Two of these join the legs of a bench sampler to its beam, 300 a year, and each must hold about 150 N of weight and 20 N m that tips the beam forward, yet let the beam come off. Measured back from the beam's front edge and up from its underside, the beam has a dovetail from 24 to 72 mm whose flanks lean inward by 30° from upright, with a groove 6 mm deep behind it that ends at 79 mm; the leg, 28 × 60 mm, is centred at 54 mm, ends 18 mm below the beam and has M5 threads at 45 and 63 mm. A loose jaw grips the front flank: it bears on this part at 25 mm and is drawn up by an M5 screw 7 mm below the beam.

The section is the same all along, so I extrude it in 6063-T6, saw it to the leg's 28 mm and drill it. It is a bar 18 mm high with a hook at its rear end. The hook rises 5 mm into the 6 mm groove and leans with the dovetail's flank. It ends at 76 mm, which leaves 3 mm behind it, enough to swing it in under the flank.

Tipping works between the front edge at 25 mm and the hook at about 71 mm: 20 N m over 46 mm lifts the hook with 435 N. With the flank's sideways push, that bends its neck of 4 × 28 mm to roughly 50 MPa, well inside what the alloy bears.

The jaw's screw loads the neck more. The jaw turns on its heel, about 16 mm below the beam, so nearly half of the screw's pull reaches the hook. The usual 5.5 N m for an M5 screw pulls with about 5.5 kN and would bring the neck to some 175 MPa, where 6063-T6 begins to yield at about 170 MPa. So the jaw's screw must be tightened to 2.5 N m and no more: that puts 1.2 kN on the hook and 80 MPa in its neck, and still exceeds the 750 N with which tipping pushes the beam against the jaw.

The two M5 screws into the leg go in from above, before the beam is laid on. Their heads are sunk 5.5 mm, half a millimetre under the beam. The jaw's thread is blind and stops short of the first counterbore.

The part in OpenSCAD (millimetres):

```openscad
// Leg clamp.

$fn = 96;
eps = 0.01;

// M5 screws
SCREW_D = 5;
PITCH = 0.8;
CLEARANCE = 5.5;
COUNTERBORE = 9.5;

LEG_Y = 244;
LEG_PORTS = 9;
BEAM_Y = 190;
DOVETAIL_ROOT = 72;
DOVETAIL_SLOPE = tan(30);
CLAMP_W = 28;
CLAMP_H = 18;
CLAMP_Y = [25, 76];
HOOK_H = 5;
JAW_Y = 14;

EDGE_R = 0.5;
BACK_R = 1;

LEG_TOP_SUNK = 5.5;
JAW_SCREW_L = 16;
JAW_SCREW_Z = -7;
JAW_SCREW_GRIP = CLAMP_Y[0] - JAW_Y - 5;

// A blind tapped hole: the thread, and the drilled core beyond it.
module tap(d, depth, pitch) {
    core = (d - pitch) / 2;
    end = depth + 1.6 * pitch;
    rotate_extrude()
        polygon([
            [0, -eps], [d / 2, -eps], [d / 2, depth],
            [core, depth], [core, end], [0, end + 0.36 * core]
        ]);
}

// A clearance hole down from z = 0, with a counterbore so deep.
module clear(sunk, depth) {
    translate([0, 0, -depth - eps])
        cylinder(d = CLEARANCE, h = depth + 2 * eps);
    translate([0, 0, -sunk])
        cylinder(d = COUNTERBORE, h = sunk + eps);
}

// Section in y, z
module clamp_section() {
    front = CLAMP_Y[0];
    back = CLAMP_Y[1];
    root = DOVETAIL_ROOT;
    tip = root - HOOK_H * DOVETAIL_SLOPE;

    // body
    hull() {
        translate([front + EDGE_R, -CLAMP_H + EDGE_R]) circle(EDGE_R);
        translate([back - BACK_R, -CLAMP_H + BACK_R]) circle(BACK_R);
        translate([front + EDGE_R, -EDGE_R]) circle(EDGE_R);
        polygon([[root, 0], [back, -1], [back, 0]]);
    }

    // dovetail hook, its slope carried on 1 mm into the body
    hull() {
        polygon([[root + DOVETAIL_SLOPE, -1], [back, -1], [back, 0]]);
        translate([back - EDGE_R, HOOK_H - EDGE_R]) circle(EDGE_R);
        translate([tip + EDGE_R / tan(30), HOOK_H - EDGE_R]) circle(EDGE_R);
    }
}

difference() {
    rotate([90, 0, 90])
        linear_extrude(CLAMP_W, center = true)
            clamp_section();

    // jaw screw
    translate([0, CLAMP_Y[0], JAW_SCREW_Z])
        rotate([-90, 0, 0])
            tap(SCREW_D, JAW_SCREW_L - JAW_SCREW_GRIP + 1.5 * PITCH, PITCH);

    // leg top screws
    for (y = [-LEG_PORTS, LEG_PORTS])
        translate([0, LEG_Y - BEAM_Y + y, 0])
            clear(LEG_TOP_SUNK, CLAMP_H);
}
```
